- Purpose: drives a machine carriage along a hardened straight rack. The same pinion also serves a lighter cross slide.
- Rack: module 3, 20° pressure angle, straight teeth, 29 mm wide.
- Shaft: 32 mm diameter, 26 mm long from its shoulder to its end, with a key 10 mm wide that stands 3 mm above the shaft.
- Heavier duty: 9,000 N of thrust from 340 N·m at the shaft, with 15,000 N at peak. The carriage must reach 500 mm/s at no more than 150 rpm.
- The drive reverses constantly and must not work loose.
- The pinion is withdrawn through a 110 mm round opening.
- An oiler feeds the rack; welding dust is present.
- 120 needed a year.

Speed and thrust bracket the diameter. 500 mm/s at 150 rpm needs at least 64 mm; 9,000 N from 340 N·m allows at most 75.6 mm. At module 3, 25 teeth give 75 mm, the largest that fits. The 81 mm tip circle passes the opening.

Flank pressure decides the steel. At 9,000 N it is about 474 × √(9,000 / (26 × 75)) = 1,020 MPa, too much for tempered steel over a long life. The pinion is therefore turned, broached and hobbed from 16MnCr5, then case-hardened and ground in the bore.

- The 26 mm width uses the whole shaft seat and stays within the rack's face.
- The bore is 0.04 mm under the shaft and is shrunk on, so reversals don't rock the key. A 0.5 mm lead-in starts it.
- The keyway has 0.3 mm above the key, so the bore alone centres the gear.
- Each tooth is 0.15 mm thin for backlash.

CAD program (build123d, mm):

```python
"""Rack pinion."""

import math
from functools import cache
from build123d import *

HOME = Location()
FLIP = Rot(180, 0, 0)
UPRIGHT = Rot(90, 0, 0)
SIDES = (-1, 1)
KEYS = {8: (2, 0.8), 11: (4, 1.5), 14: (5, 2), 19: (6, 2.5), 22: (6, 2.5), 32: (10, 3), 35: (10, 3), 45: (5, 1.5)}
KEY_ROOM = 0.3
SHRUNK = {8: 0.015, 11: 0.025, 14: 0.025, 32: 0.04, 45: 0.04}  # interference of a hub that is put on warm, by its shaft: at 32, 2.5 times IT6
LEAD_IN = 0.5
RACK_MODULE = 3
PINION_TEETH, PINION_W, PINION_BORE = 25, 26, 32
J6_MODULE = 1
CUT = Mode.SUBTRACT


def each(at):
    return at if isinstance(at, (list, tuple)) else [at]


def outline(points):
    """A face through (x, y) corners; (x, y, r) is rounded."""
    face = Face(Wire.make_polygon([p[:2] for p in points]))
    for x, y, r in (p for p in points if len(p) > 2 and p[2]):
        face = face.fillet_2d(r, [face.vertices().sort_by_distance((x, y, 0))[0]])
    return face


def oblong(x0, x1, y0, y1, r=0):
    return outline([(x0, y0, r), (x1, y0, r), (x1, y1, r), (x0, y1, r)])


def prism(face, z0, z1):
    return Solid.extrude(Pos(0, 0, z0) * face, (0, 0, z1 - z0))


def cylinder(d, z0, z1):
    return Solid.make_cylinder(d / 2, abs(z1 - z0), Plane((0, 0, min(z0, z1))))


def spun(profile):
    """A solid about z from (radius, z) corners."""
    return Solid.revolve(UPRIGHT * outline(profile), 360, Axis.Z)


def put_on(solid, at=HOME, mode=Mode.ADD):
    add([place * solid for place in each(at)], mode=mode, clean=False)


def slab(face, z0, z1, at=HOME, mode=Mode.ADD):
    if isinstance(at, Location):
        extrude(at * Pos(0, 0, z0) * face, z1 - z0, dir=Plane(at).z_dir, mode=mode)
    else:
        put_on(prism(face, z0, z1), at, mode)


def block(x0, x1, y0, y1, z0, z1, r=0, at=HOME, mode=Mode.ADD):
    slab(oblong(x0, x1, y0, y1, r), z0, z1, at, mode)


def bore(d, z0, z1, at=HOME):
    put_on(cylinder(d, z0, z1), at, CUT)


def turned(profile, at=HOME, mode=Mode.ADD):
    put_on(spun(profile), at, mode)


def seat(d, depth, at=HOME):
    """A bore from the face z = 0 down, with its lead-in."""
    turned([(0, 0), (d / 2 + LEAD_IN, 0), (d / 2, -LEAD_IN), (d / 2, -depth), (0, -depth)], at, CUT)


def keyed_bore(d, z0, z1, fit=0, at=HOME):
    width, high = KEYS[d]
    bore(d + fit, z0, z1, at)
    block(0, d / 2 + high + KEY_ROOM, -width / 2, width / 2, z0, z1, at=at, mode=CUT)


def backlash(module):
    """What is taken off each tooth: 0.05 of the module, save at module 1, which this pinion doesn't use."""
    return 0.015 if module == J6_MODULE else round(0.05 * module, 3)


def gear_outline(module, teeth):
    """Involute teeth of 20 degrees, the first on +x."""
    pitch = module * teeth / 2
    base, tip, root = pitch * math.cos(math.radians(20)), pitch + module, pitch - 1.25 * module
    involute = lambda r: math.tan(math.acos(base / r)) - math.acos(base / r)
    half = lambda r: (math.pi * module / 2 - backlash(module)) / (2 * pitch) + involute(pitch) - involute(max(r, base))
    point = lambda r, a: (r * math.cos(a), r * math.sin(a))
    radii = [max(base, root) + (tip - max(base, root)) * k / 4 for k in range(5)]
    edges = []
    for k in range(teeth):
        a, b = 2 * math.pi * k / teeth, 2 * math.pi * (k + 1) / teeth
        for side in SIDES:
            edges.append(Edge.make_spline([Vector(point(r, a + side * half(r))) for r in radii]))
            if root < base:
                edges.append(Edge.make_line(point(root, a + side * half(root)), point(base, a + side * half(root))))
        edges.append(Edge.make_line(point(tip, a - half(tip)), point(tip, a + half(tip))))
        edges.append(Edge.make_line(point(root, a + half(root)), point(root, b - half(root))))
    return Face(Wire.combine(edges)[0])


def keyed_gear(module, teeth, width, shaft, play=0):
    """Without play, it is shrunk on."""
    fit = play or -SHRUNK[shaft]
    with BuildPart() as gear:
        slab(gear_outline(module, teeth), 0, width)
        seat(shaft + fit, width, FLIP)
        keyed_bore(shaft, 0, width, fit)
    return gear.part


@cache
def make_rack_pinion():
    return keyed_gear(RACK_MODULE, PINION_TEETH, PINION_W, PINION_BORE)


result = make_rack_pinion()
```
